A toggle spring throws our switch from open to closed. It sits on a rod driven by a crank, and this part is its fixed end: it takes the spring's thrust, guides the rod and tilts with both.

Datum: where the rod's axis crosses the tilting axis.
- Two steel plates, 5 mm thick, carry the part in 12 mm holes. Their inner faces lie 17.6 mm behind and 57.4 mm in front of the datum.
- The rod is 13.95 mm across, square to the tilting axis. It slides 31 mm. Its end stands 41 mm beyond the datum at dead centre, and 9.7 mm beyond it when the switch is closed.
- The spring surrounds the rod: 32 mm outside, 5.3 mm wire, closed end. It must bear 9 mm from the tilting axis.

The spring pushes with up to 1,320 N. The part tilts up to 9.5° either way. It is greased and stands indoors. Each unit has two, one for each operating port, so 1,200 a year.

The part tilts, guides and supports at once, and one turned piece of C45 does all three, zinc plated.

Trunnions of 11.95 mm turn in the plates' 12 mm holes. The shoulders behind them leave 0.3 mm of play at each plate. The rod lies close to the rear plate, which takes most of the thrust: 1,320 × 60/80 = 990 N. Over 12 × 5 mm that is 16 MPa, low enough for a greased hole without a bush.

Round the rod the body is 30 mm thick. A flat is milled into it 9 mm from the axis, and the spring bears there. The flat is 33 mm long, so its end walls keep the 32 mm spring from creeping sideways. Behind it the 14 mm bore is 24 mm long and guides the rod over all of that for most of the throw. With the switch closed the rod's end lies inside the bore, and 9 + 9.7 = 18.7 mm still guide it; that is enough, as the spring then pushes with only 175 N. Flat and bore are cut in one set-up, which keeps them square, so the spring does not push the rod askew. Toward the front plate the body narrows to 18 mm.

CAD program (CadQuery, mm):

```python
"""Swivel."""

import cadquery as cq

RUN = 0.05
PLAY = 0.3
PLATE_T, FRONT_PLATE_Y, REAR_PLATE_Y = 5, 125, 205
LEVER_T = 12
LINK_T = 6
LAST_Y = 197.7
TOGGLE_Y = LAST_Y - LEVER_T - PLAY - LINK_T / 2
SWIVEL_SEAT = 9
SWIVEL_SEAT_W = 33


def stepped(*steps, start=0, lead=0.5):
    """A shaft along z from (diameter, z where it ends) steps, with a lead-in at both ends."""
    profile, z = [], start
    for d, end in steps:
        profile += [(d / 2, z), (d / 2, end)]
        z = end
    first, last = profile[0][0], profile[-1][0]
    points = [
        (0, start), (first - lead, start), (first, start + lead),
        *profile[1:-1],
        (last, z - lead), (last - lead, z), (0, z),
    ]
    return cq.Workplane("XZ").polyline(points).close().revolve(360, (0, 0), (0, 1))


def make_swivel():
    """Origin: on the toggle rod's axis; the spring's seat looks toward -x."""
    rear, front = TOGGLE_Y - REAR_PLATE_Y + PLATE_T, TOGGLE_Y - FRONT_PLATE_Y
    shaft = stepped(
        (12 - RUN, rear + PLAY), (30, 18), (18, front - PLAY), (12 - RUN, front + PLATE_T),
        start=rear - PLATE_T,
    )
    seat = (
        cq.Workplane("XY")
        .box(16 - SWIVEL_SEAT, 32, SWIVEL_SEAT_W)
        .translate((-(16 + SWIVEL_SEAT) / 2, 0, 0))
    )
    cross_hole = cq.Workplane("YZ").circle(14 / 2).extrude(30, both=True)
    return shaft.cut(seat).cut(cross_hole)


result = make_swivel()
```
